Design the long member between a robot arm's shoulder and elbow.

Measured from the shoulder fitting's shoulder:
- The elbow fitting's shoulder is at 403 mm. Both shoulders are 105 mm across.
- Each fitting has a 99.9 mm spigot, 25 long, bonded inside the member.
- Two 6 mm pins, opposite each other, clock each fitting and back up its glue, at 12.5 and 390.5. All four lie in one plane with the axis.
- Bending: 330 Nm in work, 590 Nm when the shoulder's brake slips.
- The ends may tilt by no more than 2 mrad to each other at 330 Nm.
- Mass: 1.2 kg at most, because the shoulder lifts it.
- Supply and bus wires run inside.
- Depot air, 0 to 50 °C, with people touching it.

Volume is 1,500 a year.

Stiffness for little mass points to a thin, wide tube. An extrusion in 6063-T6 gives that with no machining along its length, and anodising protects it.

The outside follows the fittings at 105 mm. With a 3 mm wall the tilt is 330,000 × 403 / (69,000 × 1.25e6) = 1.5 mrad. A 2.5 mm wall would still pass at 1.8, but would leave nothing to machine round the spigots. The tube weighs 1.0 kg.

An extruded bore isn't round or straight enough to centre a spigot. Both ends are therefore faced and bored to 100 mm, 26 deep, which is 1 mm more than the spigot. A chamfer leads it in.

The weakest section is there, where 2.5 mm of wall is crossed by the pin holes. At 590 Nm it sees 590,000 / 18,600 = 32 MPa, before the local rise at the holes. The pin holes are drilled straight across at each end, both in one clamping, so that the fittings don't sit twisted to each other.

The model, in build123d:

```python
"""Upper tube."""

from dataclasses import dataclass
from math import radians, tan
from build123d import *

UPPER_ARM = 612
HEX_HEAD = {3: (5.5, 2, 6, 0.5), 4: (7, 2.8, 8, 0.8), 6: (10, 4, 11, 1.6)}  # ISO 10644: flats, height, washer, its thickness; drawn as one solid
LEAD_IN = 0.5


@dataclass(frozen=True)
class Seam:
    """Between two links: screws stand in a port, a flange's keyholes pass over their heads and twist home,
    and an open spanner tightens them through the gap, which ring and band then cover. Inside"""
    r: float
    circle: float  # radius of the screws
    count: int
    screw: int
    length: int
    pilot: float
    rim: float  # flange thickness under the heads
    gap: float  # room for the spanner
    keyhole: float
    twist: float
    tapped: tuple  # thread depth, drill depth
    ring: float  # depth of the port's thick ring

    neck = property(lambda s: round(s.circle - 1.3 * HEX_HEAD[s.screw][0]))  # clear of the spanner
    ledge = property(lambda s: s.r - LEDGE_DEPTH)  # the same on both sides of the gap, and the slide ring's bore
    ring_width = property(lambda s: s.gap + 2 * (LEDGE - RING_END_PLAY))


LARGE_SEAM = Seam(r=75, circle=66.5, count=12, screw=6, length=18, pilot=59.5, rim=5, gap=7, keyhole=12, twist=9, tapped=(13, 14.6), ring=19)
ELBOW_SEAM = Seam(r=60, circle=53, count=10, screw=4, length=14, pilot=47.5, rim=4, gap=5, keyhole=9, twist=9, tapped=(10.3, 11.5), ring=14)
FOREARM_SEAM = Seam(r=54, circle=47.5, count=10, screw=4, length=14, pilot=42, rim=4, gap=5, keyhole=9, twist=10, tapped=(10.3, 11.5), ring=14)
WRIST_SEAM = Seam(r=45, circle=39.2, count=8, screw=3, length=10, pilot=34.8, rim=3, gap=5, keyhole=6.8, twist=10, tapped=(7.5, 9), ring=12)
LEDGE = 1.4
RING_END_PLAY = 0.3
LEDGE_DEPTH = 1.6


@dataclass(frozen=True)
class Plug:
    """A keyed, latching board socket with its plug."""
    name: str
    size: tuple  # mated length, width, height
    rows: int
    poles: int  # in a row
    pitch: float
    hole: float
    amps: float

    length = property(lambda p: p.size[0])
    level = property(lambda p: 0.6 * p.size[2])  # of the wires
    pins = property(lambda p: [(2 - p.length / 2 + row * p.pitch, ((p.poles - 1) / 2 - k) * p.pitch) for row in range(p.rows) for k in range(p.poles)])


LARGE_SUPPLY = Plug("Supply and bus plug", size=(24, 14, 14), rows=2, poles=2, pitch=5.7, hole=2, amps=26)
LARGE_MOTOR = Plug("Motor plug", size=(24, 19, 9), rows=1, poles=3, pitch=5.7, hole=2, amps=26)
WRIST_SUPPLY = Plug("Wrist supply and bus plug", size=(18, 9.7, 8.8), rows=2, poles=2, pitch=3, hole=1.3, amps=12)
WRIST_MOTOR = Plug("Wrist motor plug", size=(18, 12.6, 5.6), rows=1, poles=3, pitch=3, hole=1.3, amps=12)


@dataclass(frozen=True)
class Train:
    """What sits round a motor shaft, as radii."""
    name: str
    journal: float
    end: float  # both ends of the shaft
    bore: float
    bearing: float
    race: float  # where the bearing's rings part
    seal: float
    end_seal: float
    tube: float
    tube_bore: float
    clip: tuple  # DIN 471: groove radius, thickness, lug
    washer: float
    shim: float  # DIN 988
    pin: float  # brake pin from the axis
    posts: float
    board: float
    board_hole: float  # a supply plug passes through it
    plug: float  # mouth of the plug that faces the cable tube
    wire: float
    loop: float  # radius of the wires' slack turn
    supply: Plug
    motor: Plug
    preload: tuple  # wave washers, nested: how many, newtons each; more than the gear's thrust at peak torque (207, 120 and 66 N), so the shaft stays seated

    lane = property(lambda t: t.wire + 0.1)
    bend = property(lambda t: 3.4 * t.wire)
    ring = property(lambda t: t.board_hole + 5)  # the output encoder's


LARGE_TRAIN = Train("Large", journal=15, end=14, bore=11, bearing=21, race=17.1, seal=20, end_seal=17.5, tube=10, tube_bore=8, clip=(13.3, 1.5, 4.7),
                    washer=19, shim=20, pin=30.5, posts=37.5, board=45, board_hole=10.5, plug=16, wire=2.6, loop=18, supply=LARGE_SUPPLY, motor=LARGE_MOTOR, preload=(3, 85))
WRIST_TRAIN = Train("Wrist", journal=10, end=9, bore=6, bearing=16, race=11.9, seal=15, end_seal=12, tube=5.5, tube_bore=4, clip=(8.5, 1.2, 3.9),
                    washer=12.5, shim=12.5, pin=21, posts=27.5, board=32, board_hole=7.5, plug=11, wire=1.8, loop=10, supply=WRIST_SUPPLY, motor=WRIST_MOTOR, preload=(1, 100))


@dataclass(frozen=True)
class Joint:
    """One size of joint. Its frame: z along the axis toward the lid, x along the side port. Inside"""
    name: str
    seam: Seam
    train: Train
    harness: Train  # whose wires run through its cable tube, and whose plug faces it
    out: float  # from the port's axis to the output face
    port: float  # from the joint's axis to the port's face
    wall: float
    web: float  # bulkhead between gear and motor
    slant: float  # of the lid's seat
    crown: float
    lid_screws: tuple
    lid_circle: float
    gear: int
    gear_r: float
    gear_length: float
    brim: float  # thickness of the gear's fixed ring
    brim_circle: float
    spline_r: float
    spline_circle: float
    gear_screws: tuple  # count in the brim, thread, length through the brim, length through the flange
    stator: float
    stack: float
    overhang: float  # end windings
    air_gap: float
    magnet_lap: float  # how far the magnets run past each end of the stack
    rotor_recess: float  # in both ends of a rotor that reaches down over the shaft's collar
    hub: float
    cup: float
    plate_circle: float
    plate_screws: range
    clutch: tuple  # each of the brake's disc springs: thickness, fitted height, free height, newtons
    discs: int  # how many of them stand in series

    r = property(lambda j: j.seam.r)
    slope = property(lambda j: tan(radians(j.slant)))
    lid_seat = property(lambda j: j.r + 2 - j.r * j.slope)  # height on the axis
    mouth = property(lambda j: j.seam.rim + j.seam.gap - j.out)
    spline_face = property(lambda j: j.mouth + GEAR_RECESS)
    neck = property(lambda j: j.spline_face + j.out)  # height of the output flange
    seat = property(lambda j: j.spline_face + j.gear_length)
    teeth_r = property(lambda j: round(j.gear * 1.27, 1))
    spigot = property(lambda j: round(j.teeth_r + 1.5))
    wave_at = property(lambda j: j.spline_face + 4.5)
    front_bearing = property(lambda j: j.seat + 5.5)
    rotor_at = property(lambda j: j.front_bearing + BEARING_WIDTH + 2.5)
    hub_top = property(lambda j: min(j.front_bearing + BEARING_WIDTH, j.rotor_at - j.rotor_recess - ROTOR_ROOM))  # of the front bearing's seat
    stack_at = property(lambda j: j.rotor_at - j.rotor_recess + j.magnet_lap)
    rear_bearing = property(lambda j: j.stack_at + j.stack + j.overhang - 1)
    deck = property(lambda j: j.rear_bearing + BEARING_WIDTH + PRELOAD_HEIGHT + 2)  # top of the rear plate
    star_at = property(lambda j: j.deck + BACKING_T + WASHER_T)
    springs_at = property(lambda j: j.star_at + STAR_T + WASHER_T + BACKING_T)
    clip_at = property(lambda j: j.springs_at + j.discs * j.clutch[1] + SHIM_T)
    cup_top = property(lambda j: j.deck - PLATE_T)
    plate_r = property(lambda j: j.plate_circle + PLATE_EDGE)
    ribbed = property(lambda j: j.plate_r > j.cup)  # a thin cup has a rib for each of the rear plate's screws, and the plate an ear
    lead_r = property(lambda j: j.stator - 3.5)
    board_top = property(lambda j: j.deck + POST_HEIGHT + BOARD_T)
    open_side = property(lambda j: 180 if j.lid_seat - j.r * j.slope < j.deck else 0)  # a key reaches the encoders over the low rim, or through the port


LARGE = Joint("Large", LARGE_SEAM, LARGE_TRAIN, LARGE_TRAIN, out=89, port=87, wall=4.5, web=10, slant=15, crown=83, lid_screws=(30, 90, 150, 210, 270, 330), lid_circle=68,
              gear=32, gear_r=71, gear_length=42, brim=25, brim_circle=66, spline_r=54, spline_circle=49, gear_screws=(12, 5, 35, 25),
              stator=50, stack=25, overhang=6, air_gap=36, magnet_lap=2, rotor_recess=0, hub=22.5, cup=57, plate_circle=53.5, plate_screws=range(15, 360, 60),
              clutch=(0.8, 1.2, 1.6, 475), discs=2)
ELBOW = Joint("Elbow", ELBOW_SEAM, LARGE_TRAIN, WRIST_TRAIN, out=71, port=72, wall=4, web=9, slant=17, crown=70, lid_screws=(45, 135, 225, 315), lid_circle=53.5,
              gear=25, gear_r=55, gear_length=34, brim=22, brim_circle=51, spline_r=42.5, spline_circle=38, gear_screws=(12, 4, 30, 20),
              stator=35, stack=25, overhang=5, air_gap=25.5, magnet_lap=2, rotor_recess=0, hub=20, cup=42, plate_circle=38.5, plate_screws=range(15, 360, 60),
              clutch=(0.65, 0.95, 1.3, 215), discs=2)
GEAR_RECESS = 2
BEARING_WIDTH = 7
PRELOAD_HEIGHT = 2
ROTOR_ROOM = 1
PLATE_T = 7
PLATE_EDGE = 3.5
POST_HEIGHT = 18
BACKING_T = 1
WASHER_T = 0.5
STAR_T = 1.5
SHIM_T = 0.5  # the usual pack; each joint gets 0.1 to 1.1, in steps of 0.05, until its star slips at the set torque
BOARD_T = 1.6
UPPER_TUBE, UPPER_WALL = 105, 3
TUBE_LAP = 25
TUBE_SEAT = 0.5  # bored out of the tube's wall
TUBE_PIN = (6, 10)  # two grooved pins clock each end and back up its glue
END_LENGTH = {LARGE_SEAM: 26, ELBOW_SEAM: 24, FOREARM_SEAM: 26, WRIST_SEAM: 20}
UPPER_LENGTH = UPPER_ARM - LARGE.port - ELBOW.port - END_LENGTH[LARGE_SEAM] - END_LENGTH[ELBOW_SEAM]
CUT = Mode.SUBTRACT


def section(points):
    """Half section to revolve about z. A corner is (r, z), (r, z, chamfer) or (r, z, -radius)."""
    with BuildSketch(Plane.XZ) as half:
        with BuildLine():
            Polyline(*[p[:2] for p in points], close=True)
        make_face()
        for r, z, size in [p for p in points if len(p) == 3]:
            corner = half.vertices().sort_by_distance((r, z, 0))[0]
            if size > 0:
                chamfer(corner, size)
            else:
                fillet(corner, -size)
    return half.sketch


def arm_tube_section(d, wall, length):
    """Both ends are faced and bored, so that the fittings sit square and centred."""
    bore, depth = d / 2 - wall, TUBE_LAP + 1
    seat = bore + TUBE_SEAT
    return [(seat, 0, LEAD_IN), (d / 2, 0), (d / 2, length), (seat, length, LEAD_IN), (seat, length - depth), (bore, length - depth - 1), (bore, depth + 1), (seat, depth)]


d = UPPER_TUBE
wall = UPPER_WALL
length = UPPER_LENGTH

with BuildPart() as tube:
    revolve(section(arm_tube_section(d, wall, length)), Axis.Z)
    with Locations((0, 0, TUBE_LAP / 2), (0, 0, length - TUBE_LAP / 2)):
        Cylinder(TUBE_PIN[0] / 2, d + 2, rotation=(90, 0, 0), mode=CUT)

result = tube.part
```
